The hub carries a hollow rubber tyre on a learner's robot car. It is pushed by hand onto a steel axle, with up to 100 N.

Take the wheel's mid-plane as zero, outward positive, in mm. The axle is 3 mm thick and ends at +2.2 in a flat 2.1 across. Its last stretch is 2.7 thick, with a straight knurl 2.95 over the crests from −3.8 to +1.2. The gearbox bearing ends at −41.5.

The tyre is 20 wide and 65 across. Its two beads, each 2 wide at the tyre's edges, have a free bore of 50.9 and want about 2 % of stretch. Between them it is open inward, 16 wide, and must not creep sideways.

The wheel takes 15 N from a leaning hand and 0.108 N m at stall. It is in plain view, so it should look like a car wheel. 20,000 a year.

A spoked wheel with a thin rim suits one injection moulding in ABS.

The bead seats are 52 mm across, which stretches the 50.9 mm beads by 2 %. A band between them, 16 mm wide and 53.4 mm across, keeps the tyre from creeping. The mould parts round the middle of this band, so the tyre hides both the parting line and the gate.

A boss reaches back to −15. Its first 11 mm, bored 3.2 mm, guide the axle straight in. The last 6 mm taper from 2.76 to 2.64 mm and grip the knurl. Stall torque is 0.108 N m / 1.4 mm = 77 N there, under 2 MPa over the knurl's 44 mm². The bore's blind floor takes the 100 N push at 29 MPa; ABS bears 40.

The face is a dish 1.7 mm thick with six windows. Six ribs of 1.3 mm behind the spokes tie it to the rim, and a ring joins them near the boss. Lug marks and dimples are for looks.

The model, in CadQuery:

```python
"""Hub."""

from math import radians, tan
import cadquery as cq

DRAFT = 0.6  # degrees, on the deep walls and bores of the mouldings
TYRE_W = 20
BEAD_W = 2
RIM_R, RIM_BAND_R, RIM_INSIDE_R = 26, 26.7, 24.7
RIM_HALF = TYRE_W / 2 - 0.2
DISH_R, DISH_MID_Z, DISH_EDGE_Z, DISH_T = 20.7, 4, 5, 1.7
HUB_BOSS_D, HUB_BOSS_END, HUB_BORE_END, HUB_GRIP = 6, -15, 2.2, 6
HUB_GUIDE, HUB_SEAT = 3.2, (2.76, 2.64)  # the bore that guides the axle, and the mouth and floor of the grip on its knurl
SPOKES, WINDOW_R, WINDOW_W = 6, (8.5, 18.3), (3.2, 11)
LUG_R, LUG_D, DIMPLE_R, DIMPLE_D = 5.3, 2.6, 16.5, 3.2


def revolved(points):
    """A closed outline of (radius, height) points, revolved about Z."""
    return cq.Workplane("XZ").polyline(points).close().revolve(360, (0, 0, 0), (0, 1, 0))


def core_pin(d, depth, lead=0.3):
    """The core of a moulded hole that runs down from z = 0: d across at its middle, with draft and a lead-in."""
    lean = depth / 2 * tan(radians(DRAFT))
    return revolved([(0, 0), (d / 2 + lean + lead, 0), (d / 2 + lean, -lead), (d / 2 - lean, -depth), (0, -depth)])


def spoke_windows(grow, z, height):
    (r0, r1), (w0, w1) = WINDOW_R, WINDOW_W
    outline = cq.Wire.makePolygon([
        cq.Vector(r0 - grow, -w0 / 2 - grow * 0.7, 0), cq.Vector(r1 + grow, -w1 / 2 - grow * 1.5, 0),
        cq.Vector(r1 + grow, w1 / 2 + grow * 1.5, 0), cq.Vector(r0 - grow, w0 / 2 + grow * 0.7, 0)], close=True)
    window = outline.fillet2D(1.2 + grow, outline.Vertices())
    return (
        cq.Workplane("XY", origin=(0, 0, z))
        .polarArray(0, 180 / SPOKES, 360, SPOKES)
        .eachpoint(lambda loc: window.moved(loc), True)
        .extrude(height)
    )


band = TYRE_W / 2 - BEAD_W  # the tyre's beads sit on both sides of a raised band
back, pocket = DISH_MID_Z - DISH_T, DISH_EDGE_Z + 1.4  # the back of the dish, and the end of the hollow behind the flare
ribs = (
    cq.Workplane("XY", origin=(0, 0, pocket + 0.3))
    .polarArray(16.5, 0, 360, SPOKES)
    .rect(19, 1.3)
    .extrude(-pocket - RIM_HALF, taper=DRAFT)
    .intersect(revolved([(7.5, back + 0.5), (7.5, -0.2), (RIM_INSIDE_R + 0.4, 1 - RIM_HALF), (RIM_INSIDE_R + 0.4, pocket + 0.2),
                         (RIM_INSIDE_R - 1.2, pocket + 0.2), (DISH_R + 0.6, DISH_EDGE_Z - DISH_T + 0.3)]))
)
# six shallow panels in the flare of the rim
marks = (
    cq.Workplane("XY", origin=(0, 0, DISH_EDGE_Z + 2))
    .polarArray(DISH_R + 1.5, 180 / SPOKES, 360, SPOKES)
    .rect(4, 9)
    .extrude(RIM_HALF)
    .intersect(revolved([(DISH_R + 0.5, DISH_EDGE_Z), (RIM_INSIDE_R + 0.5, RIM_HALF), (DISH_R, RIM_HALF), (DISH_R, DISH_EDGE_Z)]))
)
borders = spoke_windows(0.9, back, 2 * DISH_T + 1).intersect(
    revolved([(7, DISH_MID_Z - 0.5), (7, DISH_MID_Z + 0.5), (DISH_R + 1, DISH_EDGE_Z + 0.5), (DISH_R + 1, DISH_EDGE_Z - 0.5)])
)

hub = (
    revolved([
        (0, DISH_MID_Z), (7, DISH_MID_Z), (DISH_R, DISH_EDGE_Z), (RIM_INSIDE_R, RIM_HALF), (RIM_R - 0.02, RIM_HALF), (RIM_R, band),
        (RIM_BAND_R - 0.15, band), (RIM_BAND_R, 0), (RIM_BAND_R - 0.15, -band), (RIM_R, -band), (RIM_R - 0.02, -RIM_HALF),
        (RIM_INSIDE_R + 0.1, -RIM_HALF), (RIM_INSIDE_R - 0.1, pocket), (RIM_INSIDE_R - 0.9, pocket),
        (DISH_R + 0.8, DISH_EDGE_Z - DISH_T), (7, back), (HUB_BOSS_D / 2 + 0.2, back), (HUB_BOSS_D / 2, HUB_BOSS_END), (0, HUB_BOSS_END)])
    .union(ribs)
    .union(revolved([(6.8, back + 0.3), (8.1, back + 0.3), (8, -0.6), (6.9, -0.6)]))  # the ring that joins the ribs
    .union(borders)
    .cut(spoke_windows(0, back - 0.2, 2 * DISH_T + 1))
    .cut(marks)
)
for radius, d, floor in ((LUG_R, LUG_D, DISH_MID_Z - 0.7), (DIMPLE_R, DIMPLE_D, DISH_EDGE_Z - 1)):
    cone = cq.Solid.makeCone(d / 2 - 0.2, d / 2 + 0.2, 1.5)
    hub = hub.cut(
        cq.Workplane("XY", origin=(0, 0, floor))
        .polarArray(radius, 0, 360, SPOKES)
        .eachpoint(lambda loc: cone.moved(loc), True, combine=True)
    )

seat_z = HUB_BORE_END - HUB_GRIP
hub = (
    hub
    .cut(core_pin(HUB_GUIDE, seat_z - HUB_BOSS_END).rotate((0, 0, 0), (1, 0, 0), 180).translate((0, 0, HUB_BOSS_END)))
    .cut(cq.Workplane(obj=cq.Solid.makeCone(HUB_SEAT[0] / 2 + 0.15, HUB_SEAT[1] / 2, 0.4, cq.Vector(0, 0, seat_z))))
    .cut(cq.Workplane(obj=cq.Solid.makeCone(HUB_SEAT[0] / 2, HUB_SEAT[1] / 2, HUB_GRIP, cq.Vector(0, 0, seat_z))))
)

result = hub
```
